A ratchet strap ties two hoops together over a round bale. Each hoop needs an anchor for it at the middle of its top.

The top of the hoop is a 42.4 mm steel tube running fore and aft, straight for 570 mm. The strap has 50 mm webbing and hooks of 9 mm wire; the anchor must accept either. It pulls level, square to the tube, towards the other hoop, with up to 3 kN. The hoop is hot-dip galvanised after welding, and works outdoors among hay and mud. The driver wears gloves. 300 a year.

The strap pulls across the tube, so a plate standing along the tube's crown is loaded flat-on, and its thickness does the work.

The opening is 58 x 15 mm, enough for 50 mm webbing or a 9 mm hook. Above it is a bar 17 mm high. A hook at the middle is the worst case: 3 kN then bends the bar at about 40 Nm. In 8 mm plate that is 221 MPa, just inside S235. In 5 mm it would be about 570, which fails.

Two feet, each 41 mm long, weld to the crown on either side of the opening, 140 mm over all. The outline slopes from the bar down to low ends, with rounded corners that are kinder to webbing and gloves. It is laser cut, tumbled and galvanised with the hoop.

The part in CadQuery (millimetres):

```python
"""Strap loop."""

import cadquery as cq

HEAVY = 8


def both_sides(*corners):
    """The corners, then their mirror images about the y axis."""
    return [*corners, *[(-c[0], *c[1:]) for c in reversed(corners) if c[0]]]


# a third number rounds that corner
corners = both_sides((29, 15, 9), (29, 0), (70, 0), (70, 9, 5), (20, 32, 50))

loop = (
    cq.Workplane("XY")
    .workplane(offset=-HEAVY / 2)
    .polyline([c[:2] for c in corners])
    .close()
    .extrude(HEAVY)
)
for x, y, *radius in corners:
    if radius:
        loop = (
            loop.edges("|Z")
            .edges(cq.selectors.NearestToPointSelector((x, y, 0)))
            .fillet(radius[0])
        )

result = loop
```
